- Closes one end of the dry space between the two deck plates of a washing drone, and leads motor wires out to two folding arms.
- Datum: deck centre, on the lower plate's inner face. The plates are 52 mm apart; a foam gasket on each is squeezed to 2 mm and needs an 8 mm land.
- Side walls: C-channels 48 mm high, 8 mm deep and 2 mm thick, open inward. Their outer faces are at y = ±84 and they end at x = 125.
- Arm pivots: x = 184, y = ±111. The arms point outward at ±53° to x, with their wire axis 25 mm up.
- Hinge blocks reach from 48 mm behind each pivot to the arm. Behind their front wall they leave a bay 30 mm wide; the wall has a 29.4 mm hole. They are pushed on along the arm's line.
- A foam ring on the arm, 29 mm outside and 23 mm inside, seals 8 mm behind the pivot.
- Each arm has two 6 mm leads and one of 3 mm.
- Water jets outside, IP65. 300 a year.

The wall must seal above, below and around two slanting wire ways. A joint at each duct would be one more leak, so wall and ducts are one piece. Two ducts, each at 53° to the wall's centre line, would need slides in a mould. At 300 a year I sinter it in PA12, then dye and seal it.

- The section is a 2 mm channel, 48 mm high, with 8 mm lands for the gaskets.
- Its corners are cut off square to the arms, 0.5 mm behind the hinge blocks.
- Each duct has a 23 mm bore for the three leads and is 27 mm outside, so it passes the 30 mm bay.
- At its end it grows to a 29 mm collar, 6 mm long. This fills the block's hole and gives the foam ring its full face.
- Tongues 12 mm long slide into the side walls with 0.15 mm of room for glue. A solid root 4 mm thick backs each one.

CAD program (CadQuery, mm):

```python
"""End wall. The origin is at the deck's centre on the wall's underside, 2 mm above the lower plate's inner face."""

import math
import cadquery as cq

MOTOR_SQUARE = 813  # rotor axis to rotor axis
ARM_ANGLE = 53  # between an arm and the X axis
ARM_LENGTH = 370  # fold pivot to rotor axis
CORNERS = [(1, -1), (1, 1), (-1, 1), (-1, -1)]  # front right, front left, rear left, rear right
LEAD_IN = 0.4
GASKET_GAP = 2
KNUCKLE_R = 8
BLOCK_LOW = -25
BLOCK_HIGH = 27
BLOCK_BACK = -48
WIRE_BORE = 23
FOLD_SEAL_D = 29
DECK_GAP = BLOCK_HIGH - BLOCK_LOW
WALL_T, WALL_LAND, WALL_H = 2, 8, DECK_GAP - 2 * GASKET_GAP  # a closed ring between two gaskets
SIDE_WALL_Y, END_WALL_X, WALL_R, WALL_PLAY = 84, 174, 9, 0.5
SIDE_WALL_L, WALL_LAP, WALL_ROOT = 250, 12, 4
DUCT_COLLAR = 6  # the ring's ducts lead through the hinge blocks and end at the fold seals
END_GAP = 0.15


def turned(*points):
    """A body of revolution about Z from its (radius, z) profile."""
    return cq.Workplane("XZ").polyline(points).close().revolve(360, (0, 0, 0), (0, 1, 0))


HINGE_X = MOTOR_SQUARE / 2 - ARM_LENGTH * math.cos(math.radians(ARM_ANGLE))
HINGE_Y = MOTOR_SQUARE / 2 - ARM_LENGTH * math.sin(math.radians(ARM_ANGLE))


def wall_plan(inset):
    """The ring of walls seen from above, or so far inside it. Its corners are cut off behind the hinge blocks."""
    angle, back = math.radians(ARM_ANGLE), BLOCK_BACK - WALL_PLAY - inset
    corner_x, corner_y = HINGE_X + back * math.cos(angle), HINGE_Y + back * math.sin(angle)
    slope = math.tan(angle)
    x, y = END_WALL_X - inset, SIDE_WALL_Y - inset
    facet = [(x, corner_y - (x - corner_x) / slope), (corner_x - (y - corner_y) * slope, y)]
    points = [(i * u, j * v) for i, j in CORNERS for u, v in facet[::i * j]]
    return cq.Sketch().polygon(points + points[:1]).vertices().fillet(WALL_R - inset)


def wall_channel(inset):
    """The section of a side wall with its two gasket lands, or of the tongue so far inside it."""
    back, outer, inner = SIDE_WALL_Y - WALL_LAND, SIDE_WALL_Y - inset, SIDE_WALL_Y - inset - WALL_T
    low, high = inset, WALL_H - inset
    return [
        (back, low), (outer, low), (outer, high), (back, high),
        (back, high - WALL_T), (inner, high - WALL_T), (inner, low + WALL_T), (back, low + WALL_T),
    ]


def at_arms(body):
    """The body on both front arms, with its Z axis along the arm."""
    along = body.rotate((0, 0, 0), (0, 1, 0), 90)
    return [
        along.rotate((0, 0, 0), (0, 0, 1), j * ARM_ANGLE).translate((HINGE_X, j * HINGE_Y, -BLOCK_LOW - GASKET_GAP))
        for j in (-1, 1)
    ]


bore, pipe, collar, c = WIRE_BORE / 2, WIRE_BORE / 2 + WALL_T, FOLD_SEAL_D / 2, LEAD_IN
root, end = BLOCK_BACK - WALL_PLAY - WALL_T, -KNUCKLE_R

front = (
    cq.Workplane("YZ", origin=(SIDE_WALL_L / 2, 0, 0))
    .rect(4 * SIDE_WALL_Y, 4 * WALL_H)
    .extrude(END_WALL_X)
)
wall = (
    cq.Workplane("XY")
    .placeSketch(wall_plan(0))
    .extrude(WALL_H)
    .cut(cq.Workplane("XY", origin=(0, 0, WALL_T)).placeSketch(wall_plan(WALL_T)).extrude(WALL_H - 2 * WALL_T))
    .cut(cq.Workplane("XY").placeSketch(wall_plan(WALL_LAND)).extrude(WALL_H))
    .intersect(front)
)

roots = (
    cq.Workplane("XY")
    .pushPoints([((SIDE_WALL_L + WALL_ROOT) / 2, j * (SIDE_WALL_Y - WALL_LAND / 2)) for j in (-1, 1)])
    .box(WALL_ROOT, WALL_LAND, WALL_H, centered=(True, True, False))
)
tongue = (
    cq.Workplane("YZ", origin=(SIDE_WALL_L / 2, 0, 0))
    .polyline(wall_channel(WALL_T + END_GAP))
    .close()
    .extrude(-WALL_LAP)
)
wall = wall.union(roots).union(tongue).union(tongue.mirror("XZ"))

for duct in at_arms(turned((0, root), (pipe, root), (pipe, end - DUCT_COLLAR - 2), (collar, end - DUCT_COLLAR), (collar, end - c), (collar - c, end), (0, end))):
    wall = wall.union(duct)
for passage in at_arms(turned((0, root - 1), (bore + 1, root - 1), (bore + 1, root), (bore, root + 1), (bore, end - c), (bore + c, end), (0, end))):
    wall = wall.cut(passage)

result = wall
```
